Design the housing behind a robot station's touch panel. It sits on a leaning post, and operators push on its front. Positions are from the middle of its back.

- Front: a plastic frame, 420 mm square, on four spacers 110.5 mm long that stand on the inside of the back at (±178, ±178), with M5 screws from behind. A foam seal between housing and frame is squeezed to 2 mm.
- Post: stainless tube, 60.3 mm across with a 2 mm wall. It meets the back 33° off square, 32 mm above the middle, and is welded on. The cables come up inside it.
- A 5 mm stiffening plate, 260 mm square, is welded inside round the post.
- On top: a signal lamp with a 50 mm round foot and a 20 mm threaded stem.
- IP54. 150 a year.

A push on the front goes through the spacers into the back, and the stiffening plate carries it to the post. The housing itself can therefore be thin: 1.5 mm stainless 304, which welds to the post.

It is one laser-cut sheet with four sides folded up, 400 mm square, and the corners meet edge to edge for welding. The sides are 110 mm deep. With the 1.5 mm back, the spacers put the frame at 112 mm, which leaves the seal its 2 mm.

The back has a 48 mm hole for the cables, inside the tube's 56 mm bore so that the weld runs on whole sheet, and four 5.5 mm holes for the spacers' screws. The top side has a 20.3 mm hole for the lamp, 76 mm from the back. The lamp's foot then covers 51 to 101 mm, all on flat metal.

The part in OpenSCAD (millimetres):

```openscad
// Panel box.

$fn = 96;
eps = 0.5;

SHEET = 1.5;  // thickness and inner bend radius
DOOR_GAP = 2;
POST_X = 778;
POST_KNEE = 852;
POST_LEAN = 36;
PANEL_W = 400;
PANEL_D = 112;
PANEL_TILT = 21;
PANEL = [970, 0, 1071];  // the middle of its back; z faces the operator, x points down
PANEL_X = [sin(PANEL_TILT), 0, -cos(PANEL_TILT)];
PANEL_Z = [cos(PANEL_TILT), 0, sin(PANEL_TILT)];
PANEL_PILLARS = [for (p = [[1, 1], [-1, 1], [-1, -1], [1, -1]]) p * (PANEL_W / 2 - 22)];
PILLAR_HOLE = 5.5;  // clears M5
TOWER_Z = 76;
TOWER_HOLE = 20.3;

KNEE = [POST_X, 0, POST_KNEE] - PANEL;
NECK_MITRE = 90 - PANEL_TILT - POST_LEAN;
NECK_L = -(KNEE * PANEL_Z) / cos(NECK_MITRE);
NECK_ON_PANEL = KNEE * PANEL_X - NECK_L * sin(NECK_MITRE);

module rounded_rectangle(w, h, r) {
    offset(r = r) square([w - 2 * r, h - 2 * r], center = true);
}

module folded_profile(across, depth) {
    translate([0, depth])
        difference() {
            rounded_rectangle(across, 2 * depth, 2 * SHEET);
            rounded_rectangle(across - 2 * SHEET, 2 * depth - 2 * SHEET, SHEET);
            translate([-across / 2 - eps, 0]) square([across + 2 * eps, depth + eps]);
        }
}

// A sheet on z = 0 with its four edges folded up; the corners meet edge to edge for welding.
module make_tray(w, h, depth) {
    for (fold = [[0, w, h], [90, h, w]]) {
        across = fold[1];
        along = fold[2];
        rotate([90, 0, fold[0]]) {
            linear_extrude(along - 4 * SHEET, center = true)
                folded_profile(across, depth);
            linear_extrude(along - 2 * SHEET - 0.4, center = true)
                for (x = [-across / 2, across / 2 - SHEET])
                    translate([x, 3 * SHEET]) square([SHEET, depth - 3 * SHEET]);
        }
    }
}

module panel_cuts() {
    translate([NECK_ON_PANEL, 0]) circle(24);
    for (p = PANEL_PILLARS)
        translate(p) circle(d = PILLAR_HOLE);
}

difference() {
    make_tray(PANEL_W, PANEL_W, PANEL_D - DOOR_GAP);
    translate([0, 0, -eps])
        linear_extrude(SHEET + 2 * eps) panel_cuts();
    translate([-PANEL_W / 2 - eps, 0, TOWER_Z])
        rotate([0, 90, 0]) cylinder(d = TOWER_HOLE, h = SHEET + 2 * eps);
}
```
